This nut presses a nozzle tube up against the valve seat of a 4,000 bar water valve. The joint seals metal on metal, on a land of Ø7.5.

Measure down from the valve body's underside. The body's M30 × 1.5 male thread runs from 2.5 to 17 mm. The tube has a head of Ø28 from 19 to 24 mm, and below that its stem is Ø24.5. The nut has to slide up over the stem and catch the head. If the joint ever leaks, the water must show and must not build up pressure behind the thread. It is tightened with a spanner, in spray and garnet. Quantity: 40 a year.

The water tries to part the joint with π/4 × 7.5² × 400 = 17.7 kN, so the nut must be tightened above that. It is turned from 316 hexagon bar, 36 mm across flats, so the spanner's flats come with the stock.

A Ø25 hole passes the stem. The floor round it is 9 mm thick and catches the tube's head on a ring from Ø25 to Ø28. That is only 125 mm², so the water's load gives 142 MPa there, the highest stress in the nut and the reason not to overtighten. The hexagon leaves 415 mm² round the thread, or 43 MPa.

The nut is 30 mm long. Its top stays 3 mm below the valve body, so it can't bottom before the joint is tight, and 14 mm of thread engages. A Ø2 weep hole beside the tube's head lets a leak out before it loads the thread.

The model, in build123d:

```python
"""Union nut.

The nut's lower face is at z = 0, 33 mm below the valve body's underside, and +Z points up to the valve.
A name that ends in _Z is a height above the point where the jet cuts.
"""

from build123d import *

EDGE = 0.5  # lead-in chamfer
WEEP_D = 2  # lets a leak out before it loads a thread
FOCUS_L = 76
STAND_OFF = 3
CHAMBER_L = 11
ORIFICE_L = 4
CHAMBER_Z = STAND_OFF + FOCUS_L
ORIFICE_Z = CHAMBER_Z + CHAMBER_L
STEM_TUBE_Z = ORIFICE_Z + ORIFICE_L
STEM_TUBE_D = 24.5
STEM_TUBE_HEAD_FROM = 72
UNION_Z, UNION_L, UNION_AF, UNION_D = 157, 30, 36, 41
VALVE_THREAD = 30
DOWN = (Align.CENTER, Align.CENTER, Align.MAX)


def radial(r, angle, z):
    """On a round face, looking outward."""
    return Rot(0, 0, angle) * Pos(r, 0, z) * Rot(0, 90, 0)


def corners(profile):
    """The (radius, height) points of a turned section, with its chamfers cut."""
    points = [Vector(p[0] / 2, p[1]) for p in profile]
    out = []
    for k, (point, given) in enumerate(zip(points, profile)):
        if len(given) == 2:
            out.append(point)
        else:
            out += [point + (other - point).normalized() * given[2] for other in (points[k - 1], points[(k + 1) % len(points)])]
    return [(p.X, p.Y) for p in out]


def section(profile):
    with BuildSketch(Plane.XZ) as sketch:
        with BuildLine():
            Polyline(*corners(profile), close=True)
        make_face()
    return sketch.sketch


def core(d, pitch):
    return d - pitch


def hole(d, depth):
    Cylinder(d / 2, depth, align=DOWN, mode=Mode.SUBTRACT)


def flats(across, z, turn=0):
    """What a hexagon's flats take off a round piece."""
    with BuildSketch(Plane.XY.offset(z)) as sketch:
        Circle(across)
        RegularPolygon(across / 2, 6, major_radius=False, rotation=turn, mode=Mode.SUBTRACT)
    return sketch.sketch


UNION_FLOOR = STEM_TUBE_Z + STEM_TUBE_HEAD_FROM - UNION_Z
UNION_WEEP = radial(UNION_AF / 2, 0, UNION_FLOOR + 3)
UNION_NUT = [
    (STEM_TUBE_D + 0.5, 0, EDGE), (UNION_D, 0, 1.5), (UNION_D, UNION_L, 1.5), (VALVE_THREAD, UNION_L), (VALVE_THREAD, UNION_FLOOR + 5),
    (core(VALVE_THREAD, 1.5), UNION_FLOOR + 5), (core(VALVE_THREAD, 1.5), UNION_FLOOR), (STEM_TUBE_D + 0.5, UNION_FLOOR)]

with BuildPart() as nut:
    revolve(section(UNION_NUT), Axis.Z)
    extrude(flats(UNION_AF, 0, 30), amount=UNION_L, mode=Mode.SUBTRACT)
    with Locations(UNION_WEEP):
        hole(WEEP_D, UNION_AF / 4)

result = nut.part
```
